Two of these, joined by a 3 mm rivet, make an L-shaped hinge that also brakes a lid; each rover has two hinges, so 80 posts are needed a year. The pivot line is 16 mm out from the box's wall and 16 mm below the lid's underside, and one post stands square on each. An M3 screw holds each post, through the 1.5 mm aluminium wall or the 6 mm plastic lid. At the pivot the posts lie side by side on a brass washer 0.5 mm thick, pressed together by disc springs with 1,070 N, and must slip at about 1 N m. A flange runs along the wall just under the lid and sticks out 9.5 mm. The lid opens 128 degrees.

One shape serves both legs of the L, which doubles the batch and leaves nothing to mix up. It is turned from stainless 303 bar, and the lap is then milled and drilled.

The stem is 6 mm across. Round the pivot it is cut to a flat tongue, 2.25 mm thick, whose inner face stands 0.25 mm off the centre: two such faces leave exactly the washer's 0.5 mm. The tongue is the weakest section. The brake's 1 N m on its 8.9 mm³ gives about 110 MPa, which 303 bears without yielding.

That same 1 N m tries to rock the post off its seat. A 12 mm foot gives the screw a 6 mm lever, so about 170 N of clamping holds it, and spreads the load on thin sheet and plastic. The foot's edge is 10 mm from the wall and just passes the 9.5 mm flange. The M3 thread is 8 mm deep and ends short of the lap.

The model, in build123d:

```python
"""Hinge post. Two of these, half-lapped on a brass washer and riveted over disc springs, make each L-shaped friction hinge. The pivot is the x axis."""

from build123d import *

PITCH = {2: 0.4, 2.5: 0.45, 3: 0.5, 4: 0.7, 5: 0.8, 6: 1}
WASHERS = {3: (3.2, 7, 0.5), 4: (4.3, 9, 0.8), 5: (5.3, 10, 1)}  # ISO 7089: bore, outside and thickness
HINGE_LEG = 16
HINGE_D = 6
HINGE_LAP = 4
HINGE_PIN = 3
HINGE_THREAD = 8
HINGE_TIP = 0.8
HINGE_FOOT, HINGE_FOOT_T, HINGE_FLAT = 12, 1.5, 2.5
HANGING = (Align.CENTER, Align.CENTER, Align.MAX)


def outline(*corners):
    """A face through corners (x, y), or (x, y, radius) where they are rounded."""
    with BuildSketch() as face:
        Polygon(*[c[:2] for c in corners], align=None)
        for x, y, r in (c for c in corners if len(c) == 3):
            fillet(face.vertices().sort_by_distance((x, y, 0))[0], r)
    return face.sketch


def span(x0, x1, y0, y1, r=0):
    """A rectangle between four edges."""
    return outline(*[(x, y, r) if r else (x, y) for x, y in ((x0, y0), (x1, y0), (x1, y1), (x0, y1))])


def at(point, z_dir=(0, 0, 1), x_dir=None):
    """A place with its z axis along z_dir."""
    return Plane(origin=point, x_dir=x_dir, z_dir=z_dir).location


def drill(d, depth, *places):
    """Holes that go down the z axis of each place."""
    with Locations(*places):
        Cylinder(d / 2, depth, align=HANGING, mode=Mode.SUBTRACT)


def tap(d, depth, *places):
    """Blind tapped holes, drilled three pitches deeper than the thread."""
    drill(d, depth, *places)
    drill(d - PITCH[d], depth + 3 * PITCH[d], *places)


def rim_edges(part, z, r):
    """The circular edges of that radius at that height."""
    return part.edges().filter_by(GeomType.CIRCLE).filter_by(lambda e: abs(e.radius - r) < 1e-3 and abs(e.arc_center.Z - z) < 1e-3)


HINGE_PLAY, HINGE_CUT = WASHERS[3][2] / 2, 2 * HINGE_LAP + 1

with BuildPart() as post:
    with Locations((0, 0, HINGE_LEG)):
        Cylinder(HINGE_D / 2, HINGE_LEG + HINGE_LAP, align=HANGING)
        Cylinder(HINGE_FOOT / 2, HINGE_FOOT_T, align=HANGING)
    chamfer(rim_edges(post, -HINGE_LAP, HINGE_D / 2), HINGE_TIP)
    with BuildSketch(Plane.XY.offset(-HINGE_LAP)):
        Circle(HINGE_D)
        add(span(-HINGE_FLAT, -HINGE_PLAY, -HINGE_D, HINGE_D), mode=Mode.SUBTRACT)
    extrude(amount=HINGE_CUT, mode=Mode.SUBTRACT)
    drill(HINGE_PIN + 0.1, HINGE_D, at((0, 0, 0), (1, 0, 0)))
    tap(3, HINGE_THREAD, (0, 0, HINGE_LEG))

result = post.part
```
